This plate joins a winch's rope-guiding carriage to its two vertical rails. Four a year, outdoors.

Datum: midway between the rails, at the height of the rope.

- Rails at 342.5 mm to either side. Each has two bearing blocks, 48 wide and 84 high, centred at heights 0 and −170. Every block has four M6 threads, 8 deep, on a 35 mm square. All four block faces must lie in one plane.
- Three horizontal plates, 6 mm thick, are welded to the front at heights 35, −41 and −215. They carry the rope's sheave. An upright web and a slanting front plate close the lower two into a box, from 38 to 278 mm right of the middle, seen from the front.
- The upper two reach back through this plate to a screw nut, within 283 mm of the middle and from −41 to 41.
- At the top of travel a fixed cap lies 61 mm above the datum. It must take the rope's lift there.
- The rope comes from a drum behind, through this plate 205 mm right of the middle, and turns up over the sheave. At its full 13 kN it presses the carriage toward the rails and lifts it, with up to 13 kN each.

Four blocks need one flat plane, and welding the carriage will bend any plate. So it is cut by laser from 12 mm S355, and two strips 76 mm wide are milled down to 10 mm after welding. An M6 × 16 screw then has 6 mm of thread in the block. Four more 6.6 mm holes are meant to hold the work on the mill's table, but the right two open into the closed box, where no screw gets through to the table. Strap clamps over the plate's lower edge, on its unmilled middle, must hold that side.

The outline is a U, 755 mm wide. The notch between the uprights lets the nut's plates through, with 25 mm to spare at each side. The uprights are 70 mm wide and end at 61 mm, so they meet the cap squarely: 13 kN / (2 × 70 × 10 mm²) = 9 MPa.

The plate can't span the rails alone. A 13 kN push 205 mm right of the middle would bend its 174 mm band with 13 kN × 137.5 mm × 547.5 mm / 685 mm = 1.43 kN m. At 12 mm thick that is 340 MPa, against a yield of 355 MPa, and the lift twists the band besides. The upper two of the plates welded in front carry that load from rail to rail, and the box stiffens them where the rope passes.

The model, in build123d:

```python
"""Carriage back. With all rope out its two uprights meet the fixed cap, which takes the rope's lift off the screw.

The origin lies 82.5 left of the middle between the rails, at the rope's height and on the milled seats; y points up, z to the front.
"""

from build123d import *

CLEAR = {3: 3.4, 4: 4.5, 5: 5.5, 6: 6.6, 8: 9, 10: 11, 12: 13.5, 16: 17.5, 20: 22, 24: 26}  # screw clearance holes


def grid(dx, dy, x=0, y=0):
    """Four points on a rectangle about x, y."""
    return [(x + i * dx / 2, y + j * dy / 2) for i in (-1, 1) for j in (-1, 1)]


FACING = 2
HOLD_D = 6.6
TURNS = 48
LAY = 12
TETHER_Z = 4730
GUIDE_X = (-260, 425)
GUIDE_TOP = 5367
BLOCK_BOLTS = 35
BLOCK_Z = (0, -170)
CHEEK_GAP = 70
CHEEK_T = 6
CARRIAGE_BACK_T = 10
CARRIAGE_FOOT = -215
UPRIGHT_W = 70
CHEEK_UNDER = -CHEEK_GAP / 2 - CHEEK_T
CUT = Mode.SUBTRACT


def outline(points):
    """A sketch through corners (x, y), or (x, y, radius) where they are rounded."""
    if sum(a[0] * b[1] - a[1] * b[0] for a, b in zip(points, [*points[1:], points[0]])) < 0:
        points = points[::-1]
    with BuildSketch() as sketch:
        Polygon(*[p[:2] for p in points], align=None)
        for x, y, radius in (p for p in points if len(p) > 2):
            fillet(sketch.vertices().sort_by_distance((x, y, 0))[0], radius)
    return sketch.sketch


def holes(d, points):
    """Round holes in the sketch at hand."""
    with Locations(*points):
        Circle(d / 2, mode=CUT)


def slab(x0, x1, y0, y1, z0, z1, mode=Mode.ADD):
    add(Solid.make_box(abs(x1 - x0), abs(y1 - y0), abs(z1 - z0), Plane((min(x0, x1), min(y0, y1), min(z0, z1)))), mode=mode)


def make_plate(t, corners, *bores):
    """A flat plate; bores: a diameter and its places."""
    with BuildPart() as part:
        with BuildSketch():
            add(outline(corners))
            for d, points in bores:
                holes(d, points)
        extrude(amount=t)
    return part.part


CARRIAGE_X, CARRIAGE_TOP = (GUIDE_X[0] - UPRIGHT_W / 2, GUIDE_X[1] + UPRIGHT_W / 2), GUIDE_TOP - TETHER_Z - TURNS * LAY
BLOCK_SEATS = [(x - UPRIGHT_W / 2 - 6, x + UPRIGHT_W / 2 + 6) for x in GUIDE_X]
BACK_HOLDS = grid(480, 110, sum(GUIDE_X) / 2, -130)
BLOCK_SCREWS = [p for x in GUIDE_X for z in BLOCK_Z for p in grid(BLOCK_BOLTS, BLOCK_BOLTS, x, z)]


def make_carriage_blank():
    (left, right), top = CARRIAGE_X, CARRIAGE_TOP
    notch = [(right - UPRIGHT_W, top), (right - UPRIGHT_W, CHEEK_UNDER, 5), (left + UPRIGHT_W, CHEEK_UNDER, 5), (left + UPRIGHT_W, top)]
    return make_plate(CARRIAGE_BACK_T + FACING, [(left, CARRIAGE_FOOT), (right, CARRIAGE_FOOT), (right, top), *notch, (left, top)], (CLEAR[6], BLOCK_SCREWS), (HOLD_D, BACK_HOLDS))


with BuildPart() as part:
    add(Pos(0, 0, -FACING) * make_carriage_blank())
    for x0, x1 in BLOCK_SEATS:
        slab(x0, x1, CARRIAGE_FOOT, CARRIAGE_TOP, -FACING, 0, CUT)

result = part.part
```
